A toy robot glides on a driven roller in each boot. The roller needs a gripping tread for tables and smooth floors.

1. The roller's rim is 17.0 mm across and 6.0 wide. It has six lugs at 60 degree steps, 3.0 wide and 0.8 high. They run from the rim's middle to 2.6 mm sideways, by turns to the left and to the right.
2. The rolling diameter, once fitted, is 22 to 23 mm.
3. Torque is 25 mN m in play and 39 mN m when blocked, in both directions, at about 106 rpm. Each roller carries up to 3 N.
4. The slot in the sole is 7.6 mm wide.
5. It must not creep round or walk off sideways, and it goes on without cement.
6. Supply 200,000 a year.

Grip and a fit without cement both call for a soft, stretchy piece, so the tyre is moulded in TPE. That also needs no curing.

The bore is 16.15 mm, 5% under the rim, so it holds by its own tension. Tension alone could creep at 39 mN m, which is 3.6 N at the tread. So six pockets take the roller's lugs. They open to the two sides by turns, as the lugs do. The lugs then lock the tyre round and sideways, and each mould core still pulls straight out.

It is 6.0 mm wide, like the rim, which leaves 0.8 mm to each side in the slot. It is moulded 22 mm across and grows by less than 1 mm when stretched on. About 1.7 mm of material remains over the lugs. Twenty-four cross grooves, 0.45 mm deep, break up the tread; where one lies over a lug's edge, about 1.1 mm remains.

The part in CadQuery (millimetres):

```python
"""Tyre."""

import math
import cadquery as cq

LEAST_DRAFT = 0.55
ROLLER_D, ROLLER_W, ROLLER_HUB_D, TYRE_STRETCH, TYRE_LUG = 22, (-5.6, 0.4), 17, 0.05, (3, 0.8)


def tan(degrees):
    return math.tan(math.radians(degrees))


def tyre_lugs(d, height, draft):
    """Lugs on one half of a rim: they key the tyre round and sideways, and neither piece has an undercut."""
    u0, u1 = d / 2 - 0.9, d / 2 + TYRE_LUG[1]
    growth = 2 * height * tan(draft)
    lug = (
        cq.Workplane("XY")
        .center((u0 + u1) / 2, 0)
        .rect(u1 - u0, TYRE_LUG[0])
        .workplane(offset=height)
        .rect(u1 - u0 + growth, TYRE_LUG[0] + growth)
        .loft(ruled=True, combine=False)
    )
    return [lug.rotate((0, 0, 0), (0, 0, 1), 120 * k) for k in range(3)]


d = ROLLER_D
hub_d = ROLLER_HUB_D
half = (ROLLER_W[1] - ROLLER_W[0]) / 2
treads = 24

# the upper half of the hub, with every other lug
bore_r = (1 - TYRE_STRETCH) * hub_d / 2
hub = cq.Workplane(obj=cq.Solid.makeCone(bore_r, bore_r + (half + 1) * tan(LEAST_DRAFT), half + 1))
for lug in tyre_lugs(hub_d, half + 1, LEAST_DRAFT):
    hub = hub.union(lug)
hub = hub.rotate((0, 0, 0), (0, 0, 1), 30)

grooves = (
    cq.Workplane("XY")
    .polarArray(d / 2 + 0.15, 180 / treads, 360, treads)
    .circle(0.6)
    .extrude(half, both=True)
)

# turned over, the hub's lugs fall between those of the upper half
tyre = (
    cq.Workplane("XY")
    .circle(d / 2)
    .extrude(half, both=True)
    .cut(hub)
    .cut(hub.rotate((0, 0, 0), (1, 0, 0), 180))
    .cut(grooves)
)

result = tyre
```
